- Carries three swinging razor blades under a robotic mower and spins at 2,800 rpm.
- The cut must be 180 mm wide.
- Datum: the blades' lower face, z 0; up is positive.
- Blades: 18 mm wide, 0.6 thick, 2.4 g, with the tip 23.5 mm from a 6 mm pivot hole. Each needs about 0.4 mm of axial play on an M4 screw with a 5.7 mm shoulder, 1 mm long.
- Hub above: a 34 mm flange with its face at z 6.5, a 12 mm spigot down to z 4, and three M4 threads on a 25 mm circle. Screw heads are 3.1 mm high.
- A fixed guard: its roof begins at z 22.5, and its skirt hangs beside and behind the blades down to z -8, at least 98 mm from the axis at their level.
- Torque up to 0.28 N m; stones, wet grass and sap.
- 20,000 a year.

For a 180 mm cut the pivots go at 66 mm radius: the blade's tip then runs at 89.5 mm and its corner at 90. Each blade pulls outward with about 0.0024 × 0.072 × 293² = 15 N, which is modest. Stone strikes matter more, so the disc is glass-filled PA6, stiff and tough, moulded in one piece.

It is 2.5 mm thick and dished. The outer part lies at z 0.9, just over the blades, and the centre at z 4. The 3.1 mm heads of the hub's screws thus end level with the disc's underside and don't drag in the grass.

An upturned rim of 76 mm radius and six ribs stiffen it on the upper side, leaving the underside smooth. A thread cut in plastic wouldn't survive repeated blade changes, so each pivot has a boss with a brass insert in a 5.7 mm hole. The screw's shoulder bears on that brass, not on the nylon, so the play stays as set.

Glass-filled nylon cracks from sharp notches when a stone strikes, and a boss that breaks off lets its blade fly. So rim, ribs and bosses stand on the disc with root radii of 0.8 mm, and the ribs' inner ends ramp down to it. Two such radii side by side need 1.6 mm. A rim of 75 mm radius would leave only 1 mm between itself and the bosses; at 76 mm the gap is 2 mm.

The model, in FreeCAD:

```python
"""Blade disc."""

import math
import FreeCAD as App
import Part
from FreeCAD import Vector

DRAFT = 1
BLADE_R = 66
BLADES = 3
DISC_R, DISC_Z, DISC_T, DISC_CENTRE_Z, DISC_BOSS_H = 76, 0.9, 2.5, 4, 8  # the rim leaves room for two root radii beside the bosses
ROOT_R, SINK = 0.8, 0.03  # at the roots of rim, ribs and bosses; the feet of ribs and bosses lie so deep in the disc
INSERT_D = 5.7
HUB_FLANGE_D = 34
HUB_PILOT_D = 12
HUB_PCD = 25
M4_CLEAR = 4.5


def lean(height, angle=DRAFT):
    return height * math.tan(math.radians(angle))


def outline(corners):
    """A closed wire through corners (x, y, radius)."""
    points = [Vector(x, y, 0) for x, y, radius in corners]
    turns = []
    for before, point, after, corner in zip(points[-1:] + points[:-1], points, points[1:] + points[:1], corners):
        radius = corner[2]
        come, go = (point - before).normalize(), (after - point).normalize()
        half = come.getAngle(go) / 2
        run = radius * math.tan(half)
        middle = point + (go - come).normalize() * (radius / math.cos(half) - radius)
        turns.append((point - come * run, middle, point + go * run))
    edges = []
    for (start, middle, end), following in zip(turns, turns[1:] + turns[:1]):
        if (end - start).Length > 1e-6:
            edges.append(Part.Arc(start, middle, end).toShape())
        edges.append(Part.LineSegment(end, following[0]).toShape())
    return Part.Wire(edges)


def rib_section(x, foot, top, radius):
    """Across a rib (y, z) at x, with its root radii and a foot that lies within the disc."""
    high = 0.87
    low = high + lean(top - foot, 0.5)
    wire = outline([(-low - 1, foot - 0.5, 0), (low + 1, foot - 0.5, 0), (low + 1, foot, 0), (low, foot, radius),
                    (high, top, 0), (-high, top, 0), (-low, foot, radius), (-low - 1, foot, 0)])
    wire.Placement = App.Placement(Vector(x, 0, 0), App.Rotation(Vector(1, 1, 1), 120))  # x to y, y to z
    return wire


def rib():
    """Along x: up a ramp beside the hub, down the dish and into the rim."""
    top, inner, outer = DISC_Z + 7, DISC_CENTRE_Z + DISC_T - SINK, DISC_Z + DISC_T - SINK
    sections = [rib_section(HUB_FLANGE_D / 2 + 3, inner - 0.35, inner, 0.3), rib_section(21.8, inner, top, ROOT_R),
                rib_section(49.8, outer, top, ROOT_R), rib_section(DISC_R - 1.5, outer, top, ROOT_R)]
    return Part.makeLoft(sections, True, True)


def boss():
    """A pivot's boss about z, with its root radius and a foot that lies within the disc."""
    r, foot, top = 5.8, DISC_Z + DISC_T - SINK, DISC_Z + DISC_BOSS_H
    profile = outline([(0, foot - 1, 0), (r + 1, foot - 1, 0), (r + 1, foot, 0), (r, foot, ROOT_R), (r - lean(top - foot), top, 0), (0, top, 0)])
    profile.Placement = App.Placement(Vector(0, 0, 0), App.Rotation(Vector(1, 0, 0), 90))
    return Part.Face(profile).revolve(Vector(0, 0, 0), Vector(0, 0, 1), 360)


def around(shape, count, start=0):
    """Copies of a shape, evenly spaced about z."""
    return [shape.rotated(Vector(0, 0, 0), Vector(0, 0, 1), start + i * 360 / count) for i in range(count)]


profile = [(HUB_PILOT_D / 2 + 0.1, DISC_CENTRE_Z), (22, DISC_CENTRE_Z), (50, DISC_Z), (DISC_R - 1, DISC_Z), (DISC_R, DISC_Z + 1), (DISC_R + 0.2, DISC_Z + 7),
           (DISC_R - 1.8, DISC_Z + 7), (DISC_R - 2.2, DISC_Z + DISC_T), (50, DISC_Z + DISC_T), (22, DISC_CENTRE_Z + DISC_T),
           (HUB_PILOT_D / 2 + 0.1, DISC_CENTRE_Z + DISC_T)]
wire = Part.makePolygon([Vector(x, 0, z) for x, z in profile + profile[:1]])
disc = Part.Face(wire).revolve(Vector(0, 0, 0), Vector(0, 0, 1), 360)
# Root of the rim
disc = disc.makeFillet(ROOT_R, [e for e in disc.Edges if isinstance(e.Curve, Part.Circle) and abs(e.Curve.Radius - (DISC_R - 2.2)) < 0.01])
disc = disc.fuse(around(rib(), 2 * BLADES)).removeSplitter()
disc = disc.fuse(around(boss().translated(Vector(BLADE_R, 0, 0)), BLADES)).removeSplitter()
bore = Part.makeCylinder(INSERT_D / 2, DISC_BOSS_H, Vector(BLADE_R, 0, DISC_Z))  # for the inserts, on which the screws' shoulders bear
screw = Part.makeCylinder(M4_CLEAR / 2, 30, Vector(HUB_PCD / 2, 0, -15))
disc = disc.cut(around(bore, BLADES) + around(screw, BLADES, 60)).removeSplitter()

result = disc
Part.show(result)
```
